- Lies under a busway duct and, drawn toward a bar above it, keeps the conductors from sliding in handling.
- It presses through a rubber pad on the duct's bottom plate. The pad is 54 mm long, its middle 10 mm left of the duct's centreline, and 2.3 mm thick when squeezed.
- Two M6 screws from below pass through the plate 54 mm to either side of the centreline. Their heads and washers take 4.7 mm.
- Load: 450 N for each of three conductors, 1,350 N in all, spread over the pad.
- Room: 126 mm between the duct's lips, and 16 mm from the plate to a cover that closes over the clamp.
- Indoors; 3,000 a year.

This is a short beam on two screws, so a piece of flat bar is enough: aluminium 6061-T6, 25 x 8 mm, sawn to 122 mm and drilled twice. It needs no coating.

The length passes between the lips with 2 mm at each end. The holes are 6.6 mm, 108 mm apart, which leaves 7 mm from centre to end.

Thickness is limited by the cover. Pad, bar, washer and head add up to 2.3 + 8 + 4.7 = 15 mm of the 16. Within that, 8 mm is strong enough. The off-centre load bends the bar with about 26 N m; divided by 25 x 8² / 6, that is 99 MPa, less than half the alloy's yield strength.

The part in CadQuery (millimetres):

```python
"""Lower clamp."""

import cadquery as cq

CLEAR_M6 = 6.6
CLAMP_X = 54
CLAMP_L, CLAMP_W, CLAMP_T = 122, 25, 8
SIDES = (-1, 1)

hole = CLEAR_M6

result = (
    cq.Workplane("XY")
    .box(CLAMP_L, CLAMP_W, CLAMP_T, centered=(True, True, False))
    .faces(">Z")
    .workplane()
    .pushPoints([(s * CLAMP_X, 0) for s in SIDES])
    .hole(hole)
)
```
